Lower end of a prosthetic knee's damper: it shuts the cylinder, holds the oil compensator and carries the lower pivot. Datum: pivot axis (y); z up the damper.

- Pivot: 12 mm axle in flanged bushes 12 x 14 x 7; frame bosses 39.6 apart.
- Cylinder: 26 bore, end face at z 54, M4 threads at x and y ±12.5; low-pressure gallery at x 20. The piston's face comes down to z 63.8, and its 17.6 mm spigot, inside the return spring, to z 57.3.
- Return spring: 21 outside, seated at z 44.
- Compensator: 24 mm piston below z 38, fed from the gallery; its 25 mm cap seats at z 10.5 and reaches down to z 6.5.
- Valves between cylinder and compensator: two 5.5 x 7.3, one 4 x 9.
- Motor covers: 12.3 across, at x 23, y ±10.5, from z 32 up; a web joins them from x 24.7 to the rear.

Loads: 10.6 kN push at 200 bar, 5.9 kN pull. It swings 12.5 degrees. 400 a year.

Three jobs in one piece save joints under pressure. I mill it from 7075, hone the compensator's bore and hard anodise it.

In a push, oil presses straight on the foot and on into the pivot, so the four M4 screws stay unloaded. Only the 5.9 kN pull reaches them, 1.5 kN each.

The floor between cylinder and compensator is 6 mm thick. It rests on the wall round the compensator's bore, so as a plain plate 24 mm across it sees 1.24 x 20 x 12² / 6² = 99 MPa. The three valve holes may double that; 7075 yields only near 500.

The axle passes through the compensator's open mouth, just below its cap, which keeps the foot short. Lugs reach out to 18.6 mm on each side for the bushes, which see 5,300 / (12 x 7) = 63 MPa. Above them the barrel is 28 mm, so the screws' heads pass.

A tongue 8.2 mm wide fits between the motor covers and holds a slanting hole from the gallery to the compensator.

The model, in build123d:

```python
"""Damper foot."""

import math
from build123d import *

def polar(radius, angle, centre=(0, 0)):
    return centre[0] + radius * math.cos(math.radians(angle)), centre[1] + radius * math.sin(math.radians(angle))


SIDES = (-1, 1)
AXIS_BUSH = (12, 14, 20, 7)
BUSH_CHAMFER = 1.1
BORE = 26
BODY_BOTTOM = 54
FOOT_SCREW_PITCH = 12.5
FOOT_BOSS_R = 4
FOOT_SCREWS = [(x * FOOT_SCREW_PITCH, y * FOOT_SCREW_PITCH) for x in SIDES for y in SIDES]
RETURN_X = 20
WAY_D, SEAT_D = 3.3, 4                          # the slanting oil way; the holes under the two 5.5 mm valves, and the one that takes the 4 mm valve
RELIEF_WAY_D = 2.5
RELIEF_AT = (-5.5, 0)
REFILL_D = 5.5
REFILL_Y = 5.3
REFILL_SEAT_Z = 39.5
STATIC_GROOVE_DEPTH = 1.2
FOOT_END, FOOT_R, FOOT_FLAT, FOOT_FLANGE_Z, FOOT_TOP, FOOT_FILLET = -10, 14, 14.2, 48, 62, 6.1
FOOT_SPIGOT_H, FOOT_RIM_D, FOOT_SLOT_W, FACE_SEAL = 4.6, 23.6, 8, (6.7, 0.75)
FEED_ANGLE, FEED_L = 30, 20.5   # from the return gallery down to the compensator
TRUNNION_HALF, LUG_TOP, NECK_ANGLE = 18.6, 18, 43
TONGUE_X, TONGUE_HALF, TONGUE_Z = 24.4, 4.1, 31
SPRING_SEAT = 44
SPRING_WELL_D = 21.6
RESERVE_D, RESERVE_TOP = 24, 38
FOOT_GROOVE = (1.2, 3.2)
BOTTOM_CAP_Z = 9.5
BOTTOM_CAP_T = 1
MOUTH_D = 25
CIRCLIP_T = 1.2
CIRCLIP_GROOVE_D = 26


def facing_rear(origin, rise):
    """A plane whose x runs across, y up and z to the rear, tipped up by rise."""
    x, z = polar(1, rise)
    return Plane(origin, x_dir=(0, 1, 0), z_dir=(x, 0, z))


FEED = facing_rear((RETURN_X, 0, BODY_BOTTOM - FACE_SEAL[1]), -90 - FEED_ANGLE)
UP = (Align.CENTER, Align.CENTER, Align.MIN)


def half_section(*points):
    """A face through (radius, z) corners, to be revolved about Z; a third number rounds that corner."""
    with BuildSketch(Plane.XZ) as sketch:
        Polygon(*[p[:2] for p in points], align=None)
        for r, z, radius in (p for p in points if len(p) == 3):
            fillet(sketch.vertices().sort_by_distance((r, z, 0))[0], radius)
    return sketch.sketch.face()


def groove(r, floor, z0, z1):
    """The corners of a groove in a half section."""
    return [(r, z0), (floor, z0), (floor, z1), (r, z1)]


def toward(at, along):
    return Plane(at, z_dir=along).location


def bore(at, along, d, depth, point=0):
    """The room that a tool leaves on its way from at: flat bottomed, or with a drill's point of that angle."""
    tip = d / 2 / math.tan(math.radians(point / 2)) if point else 0
    room = Solid.revolve(half_section((0, 0), (d / 2, 0), (d / 2, depth), (0, depth + tip)), 360, Axis.Z)
    return room.moved(toward(at, along))


def countersink(at, along, d, width):
    """The room of a 45 degree chamfer on the mouth of a hole."""
    return Solid.make_cone(d / 2 + width, d / 2 - width, 2 * width, Plane(at, z_dir=along))


def rod(d, z0, z1, x=0, y=0):
    return Solid.make_cylinder(d / 2, z1 - z0, Plane((x, y, z0)))


def cut(*rooms):
    add(rooms, mode=Mode.SUBTRACT)


def on(plane, x, y, z=0):
    return plane.from_local_coords((x, y, z))


def foot_outline(half, tongue=False):
    """The foot's barrel seen along its axis, with lugs that reach half to each side; their necks let the foot's screws by."""
    root, centre = polar(FOOT_R, NECK_ANGLE), polar(FOOT_R + FOOT_FILLET, NECK_ANGLE)
    with BuildSketch() as sketch:
        Circle(FOOT_R)
        Rectangle(2 * root[0], 2 * TRUNNION_HALF)
        with Locations(*[(x * centre[0], y * centre[1]) for x in SIDES for y in SIDES]):
            Circle(FOOT_FILLET, mode=Mode.SUBTRACT)
        if tongue:
            Rectangle(TONGUE_X, 2 * TONGUE_HALF, align=(Align.MIN, Align.CENTER))
            fillet(sketch.vertices().filter_by(lambda v: v.X < FOOT_R and abs(abs(v.Y) - TONGUE_HALF) < 0.01), FOOT_FILLET)
        Rectangle(60, 2 * half, mode=Mode.INTERSECT)
    return sketch.sketch.face()


def flange_outline():
    size = 2 * (FOOT_SCREW_PITCH + FOOT_BOSS_R)
    with BuildSketch() as sketch:
        RectangleRounded(size, size, FOOT_BOSS_R)
        Rectangle(TONGUE_X, 2 * TONGUE_HALF, align=(Align.MIN, Align.CENTER))
        fillet(sketch.vertices().filter_by(lambda v: abs(v.X - size / 2) < 0.01 and abs(v.Y) < TONGUE_HALF + 1), FOOT_FILLET)
    return sketch.sketch.face()


# Closes the cylinder, holds the compensator and carries the lower pivot
r, top, shoulder = BORE / 2 - 0.03, BODY_BOTTOM, BODY_BOTTOM + FOOT_SPIGOT_H
with BuildPart() as foot:
    for z0, z1, outline in ((FOOT_END, LUG_TOP, foot_outline(TRUNNION_HALF)), (LUG_TOP, TONGUE_Z, foot_outline(FOOT_FLAT)),
                            (TONGUE_Z, FOOT_FLANGE_Z, foot_outline(FOOT_FLAT, True)), (FOOT_FLANGE_Z, top, flange_outline())):
        extrude(Pos(0, 0, z0) * outline, z1 - z0, dir=(0, 0, 1))
    revolve(half_section((0, top), (r, top), *groove(r, BORE / 2 - STATIC_GROOVE_DEPTH, *(top + z for z in FOOT_GROOVE)), (r, shoulder - 0.4), (r - 0.4, shoulder),
                         (FOOT_RIM_D / 2, shoulder), (FOOT_RIM_D / 2, FOOT_TOP), (0, FOOT_TOP)), Axis.Z)
    cut(rod(SPRING_WELL_D, SPRING_SEAT, FOOT_TOP), rod(RESERVE_D, FOOT_END, RESERVE_TOP), rod(MOUTH_D, FOOT_END, BOTTOM_CAP_Z + BOTTOM_CAP_T),
        bore((0, 0, FOOT_END), (0, 0, 1), RESERVE_D + 0.8, BOTTOM_CAP_Z + BOTTOM_CAP_T - FOOT_END, 60),
        rod(CIRCLIP_GROOVE_D, BOTTOM_CAP_Z - CIRCLIP_T - 0.1, BOTTOM_CAP_Z),
        *(rod(d, z, SPRING_SEAT, 0, side * REFILL_Y) for side in SIDES for d, z in ((SEAT_D, RESERVE_TOP), (REFILL_D, REFILL_SEAT_Z))),
        *(rod(d, z, SPRING_SEAT, *RELIEF_AT) for d, z in ((RELIEF_WAY_D, RESERVE_TOP), (SEAT_D, REFILL_SEAT_Z))),
        bore((0, -TRUNNION_HALF, 0), (0, 1, 0), AXIS_BUSH[1], 2 * TRUNNION_HALF), *(rod(4.3, FOOT_FLANGE_Z, top, x, y) for x, y in FOOT_SCREWS),
        *(countersink((0, side * TRUNNION_HALF, 0), (0, -side, 0), AXIS_BUSH[1], BUSH_CHAMFER) for side in SIDES),
        rod(FACE_SEAL[0], top - FACE_SEAL[1], top, RETURN_X), bore(on(FEED, 0, 0, -1), FEED.z_dir, WAY_D, FEED_L + 1, 118))
    with Locations((0, 0, shoulder)):      # oil passes here when the piston is right down
        Box(BORE, FOOT_SLOT_W, FOOT_TOP, align=UP, mode=Mode.SUBTRACT)

result = foot.part
```
